Both ends of a small drone's tailplane are open and want closing with a smooth, rounded end. 120 a year. From the leading edge at the open end, in mm:

- Outside section: symmetric, chord 96, 13% thick. From 62 aft it runs straight, from 10.4 thick to 2.2 at the trailing edge.
- Skins 1.0 thick, bonded; they reach 61 aft. Behind that an elevator swings 25 degrees each way, its end at least 2.5 inboard of the open end.
- Inside, nothing stands within 12 of the open end.
- Left and right ends mirror each other, and one spare for both would please customers.
- It gets knocked in the van, and weight at the tail upsets the balance.

Because the section is symmetric top to bottom, one shape fits both ends when turned over. I print it in PA12 powder: tough enough for knocks, and a double-curved cap needs no tool at this number.

The cap runs 19 mm outboard while the chord shrinks from 96 to 36 mm, from the front and the rear, which rounds both corners, the rear one at roughly 10 mm radius. Stopping at a chord of 64 mm with the rear corner square would leave a flat face of 64 × 7.5 mm with a sharp rim, which isn't the smooth, rounded end asked for. So the section also thins from 7.9 to 3.5 mm over the last 2 mm, and the skin runs almost flush into the small flat that's left, 36 × 3.5 mm. The trailing edge keeps its 2.2 mm round the rear corner. The cap's inner face closes the gap behind the elevator's end without touching it.

A spigot 12 mm deep goes between the skins with 0.15 mm for glue, and its last 1.5 mm tapers as a lead-in. It stops 60 mm aft, just inside the skins' rear edge, so it can't meet the elevator.

To save weight, a 46 × 6 mm slot runs 20 mm in from the spigot's end. It leaves walls of about 2 mm at the deepest part of the section and 1.4 mm near the slot's ends. The slot is open, so loose powder falls out.

The part in build123d (millimetres):

```python
"""Tail tip, drawn at the left end: x outboard, y aft, z up. The open end lies at x = 512, its leading edge at y = 924, z = 0."""

import math
from collections import namedtuple
from build123d import *

BOND = 0.15  # glue line
LEAD_IN = 0.4
Wedge = namedtuple("Wedge", "chord half middle edge")  # the straight rear part of a section
FLAP_WEDGE = Wedge(34, 5.2, 0, 1.1)
SPIGOT = 12
TAIL_SKIN = 1.0
TAIL_THICK = 0.13
TAIL_END = 512
TAIL_ROOM = TAIL_SKIN + BOND
TAIL_PLAN = [(0, 908, 140), (TAIL_END, 924, 96)]
# x, leading edge, chord, height, roll; the last rows close in from both ends, which rounds the corners and the rim
TAIL_TIP = [(TAIL_END, 924, 96, 0, 0), (520, 927, 92, 0, 0), (525, 933, 84, 0, 0), (529, 944, 67, 0, 0), (531, 962, 36, 0, 0)]
NOSE_GAP = 2
CUT = Mode.SUBTRACT


def row_at(rows, x):
    """The row at x, on straight lines between the given ones and past their ends."""
    a, b = next(((a, b) for a, b in zip(rows, rows[1:]) if x <= b[0]), rows[-2:])
    return [u + (v - u) * (x - a[0]) / (b[0] - a[0]) for u, v in zip(a, b)]


FOIL_SHARES = (0, 0.01, 0.04, 0.1, 0.2, 0.35, 0.52, 0.74, 1)


def foil_side(lead, chord, thick, camber, wedge, way, wall=0, seam=0):
    """One side of a four-digit aerofoil: its curve to the hinge line, that curve's end, and the end of the straight wedge."""
    front, heights = chord - wedge.chord, []
    for share in FOIL_SHARES:
        s = share * front / chord
        depth = 5 * thick * (0.2969 * s**0.5 - 0.126 * s - 0.3516 * s**2 + 0.2843 * s**3 - 0.1015 * s**4)
        line = camber * (s * (0.8 - s) / 0.16 if s < 0.4 else (0.2 + s * (0.8 - s)) / 0.36)
        heights.append((line + way * depth) * chord)
    miss = wedge.middle + way * wedge.half - heights[-1]
    points = [Vector(0, lead + share * front, z + miss * share**3 if share else way * seam) for share, z in zip(FOIL_SHARES, heights)]
    edge, steps = Vector(0, lead + chord, way * wedge.edge), [math.sqrt(share) for share in FOIL_SHARES]
    slope = (edge - points[-1]).normalized()
    spline = lambda p: Edge.make_spline(p, [Vector(0, 0.05, way) * abs(p[1].Z) / steps[1], slope * 2 * front], parameters=steps, scale=False)
    if wall:
        curve = spline(points)
        normals = [Vector(0, -1, 0), *(Vector(way, 0, 0).cross(curve.tangent_at(p)) for p in points[1:])]
        points, edge = [p - n * wall for p, n in zip(points, normals)], edge - Vector(0, 0, way * wall)
    return spline(points), points[-1], edge


def foil(x, lead, chord, thick, camber, wedge, wall=0, height=0, roll=0):
    """A closed aerofoil section across x; with a wall, the room inside it, which stops short of the trailing edge."""
    (top, a, b), (bottom, d, c) = (foil_side(lead, chord, thick, camber, wedge, way, wall) for way in (1, -1))
    if wall > 0:
        reach = min(0.7, 0.8 * (a.Z - d.Z) / (a.Z - d.Z - b.Z + c.Z))
        b, c = a + (b - a) * reach, d + (c - d) * reach
    return Wire([top, Edge.make_line(a, b), Edge.make_line(b, c), Edge.make_line(c, d), bottom]).moved(Pos(x, 0, height) * Rot(0, -roll, 0))


def tail_foil(x, wall=0):
    return foil(x, *row_at(TAIL_PLAN, abs(x))[1:], TAIL_THICK, 0, FLAP_WEDGE, wall)


def tip(rows, thick, camber, wedge, wall=0):
    """A tip through rows whose sections shrink. They could also rise and roll, but here both are 0, which keeps the tip symmetric."""
    shares = [row[2] / rows[0][2] for row in rows]
    wedges = [Wedge(wedge.chord * k, max(wedge.half * k**1.3, 1.4), wedge.middle * k * k, wedge.edge) for k in shares]
    return Solid.make_loft([foil(x, lead, chord, thick * k**0.3, camber * k, w, wall, height, roll)
                            for (x, lead, chord, height, roll), k, w in zip(rows, shares, wedges)])


def slab(x0, x1, y0, y1, z0, z1):
    """A block between limits."""
    return Solid.make_box(abs(x1 - x0), abs(y1 - y0), abs(z1 - z0), Plane((min(x0, x1), min(y0, y1), min(z0, z1))))


def end_cap(rows, thick, camber, wedge, section, room):
    """A tip with a spigot that fits between the skins."""
    end, lead, chord = rows[0][:3]
    spigot = [section(end, room + less).moved(Pos(-depth, 0, 0)) for depth, less in ((0, 0), (SPIGOT - 1.5, 0), (SPIGOT, LEAD_IN))]
    with BuildPart() as cap:
        add(tip(rows, thick, camber, wedge))
        add(Solid.make_loft(spigot, ruled=True) & slab(0, end + 1, 0, lead + chord - wedge.chord - NOSE_GAP, -50, 50))
    return cap.part


with BuildPart() as cap:
    add(end_cap(TAIL_TIP, TAIL_THICK, 0, FLAP_WEDGE, tail_foil, TAIL_ROOM))
    with BuildSketch(Plane.YZ.offset(TAIL_END - SPIGOT)):
        with Locations((TAIL_TIP[0][1] + 35, 0)):
            SlotOverall(46, 6)
    extrude(amount=SPIGOT + 8, mode=CUT)

result = cap.part
```
